When a lock ring is jammed up under a valve's knob, neither may turn the other, so a flat piece between them has to slide along the neck without rotating. The neck has an M36 outside thread and two opposite keyways, 5 mm wide, with floors at 16 mm radius; the knob's skirt has a rebate 50.3 mm in diameter and 1.6 mm deep, whose roof is open inside 46.5 mm, and the ring below is flat from 36 to 54 mm. Expect up to 1.5 N m of drag, 4.5 mm of sliding, and acid fumes; 5,000 a year.

This is a flat profile with no fine heights, so I cut it from PP sheet on a steel-rule die. PP stands the fumes.

At 2 mm thick it stands 0.4 mm out of the 1.6 mm rebate, so the ring always presses the washer and never the knob's edge. The outside is 49.5 mm, which gives a bearing band 1.5 mm wide under the skirt and 0.4 mm of clearance all round.

The 36.4 mm bore clears the thread. Two tabs, 4.6 mm wide, reach in to 16.2 mm radius, with 0.2 mm of play on each face so that they slide freely. At 1.5 N m each tab takes about 1,500 / 34 = 44 N, a shear of 5 MPa over its 4.6 × 2 mm root.

The model, in CadQuery:

```python
"""Lock washer. Its two tabs slide in the neck's keyways, so that ring and knob cannot turn each other."""

import cadquery as cq

WALL = 3
RING_THREAD = 36
KEYWAY_W = 5
KEYWAY_R = 16
PLAY = 0.2
LOCK_WASHER_D = 49.5
LOCK_WASHER_T = 2

tabs = (
    cq.Workplane("XY")
    .polarArray(KEYWAY_R + PLAY + WALL / 2, 0, 360, 2)
    .rect(WALL, KEYWAY_W - 2 * PLAY)
    .extrude(LOCK_WASHER_T)
)

washer = (
    cq.Workplane("XY")
    .circle(LOCK_WASHER_D / 2)
    .circle(RING_THREAD / 2 + PLAY)
    .extrude(LOCK_WASHER_T)
    .union(tabs)
)

result = washer
```
